On the sloping control face of an outdoor mower, a flat facing must cover the joint round the display's window and frame six keys; nothing loads it but fingers, rain and sun. Measured along the slope from the point above the rear axle, forward positive, the display opening runs from -58 to -29 and 25 to each side, under a 1 mm clear pane that laps it by 3 mm and lies flush with the face. The keys, 7.6 mm across, stand at -25.3, -49.6 and -62.8, 35 to each side; the face is free from -75 to -12 and 69 to each side, and 20,000 mowers are built a year.

This is a flat sheet with an outline, a window and six holes, so it is die-cut from self-adhesive PET in one stroke. PET stands rain and fingers, but plain PET turns brittle in the sun, so the sheet must be a UV-stabilised outdoor grade. At 0.5 mm it is stiff enough to lay down without creases.

The window matches the display opening, so the film hides the pane's 3 mm lap and helps to hold its edge. The key holes are 8.8 mm across. That leaves 0.6 mm round each key, enough for a film that is laid by hand a little off its place.

The outline runs from -73 to -14, about 2 mm inside the free face, and widens from 98 mm at the front to 108 at the rear. All its corners are rounded to 2 mm, because a sharp corner is the first to lift.

The part in CadQuery (millimetres):

```python
"""Keypad film."""

import math
import cadquery as cq

CONSOLE_TOP = [(-100, 157), (-74, 169.7), (-12, 179.8), (38, 179.8), (66, 177), (150, 159.2)]
KEYPAD, WINDOW = (-72, -14, 50), (-57, -29, 25)  # from, to, half width
KEYS_X, KEYS_Y, KEY_D = (-25, -49, -62), 35, 8
FILM_THICK = 0.5


def both(places):
    """Each place and its mirror image across the middle of the mower."""
    return [(x, side * y) for x, y in places for side in (1, -1)]


def whole(left):
    """The corners of the left side, from nose to tail, and their mirror images."""
    return left + [(x, -y) for x, y in left[::-1] if y]


def on_keypad(x):
    """How far along the keypad's slope this x lies."""
    (x0, z0), (x1, z1) = CONSOLE_TOP[1:3]
    return x * math.hypot(x1 - x0, z1 - z0) / (x1 - x0)


FILM_OUTLINE = whole([(on_keypad(KEYPAD[1]), KEYPAD[2] - 1), (on_keypad(KEYPAD[0]), KEYPAD[2] + 4)])
FILM_KEYS, FILM_KEY_D = both([(on_keypad(x), KEYS_Y) for x in KEYS_X]), KEY_D + 0.8

window = (
    cq.Workplane("XY")
    .center(on_keypad((WINDOW[0] + WINDOW[1]) / 2), 0)
    .rect(on_keypad(WINDOW[1] - WINDOW[0]), 2 * WINDOW[2])
    .extrude(FILM_THICK)
    .edges("|Z")
    .fillet(1.5)
)
keys = cq.Workplane("XY").pushPoints(FILM_KEYS).circle(FILM_KEY_D / 2).extrude(FILM_THICK)

film = (
    cq.Workplane("XY")
    .polyline(FILM_OUTLINE)
    .close()
    .extrude(FILM_THICK)
    .edges("|Z")
    .fillet(2)
    .cut(window)
    .cut(keys)
)

result = film
```
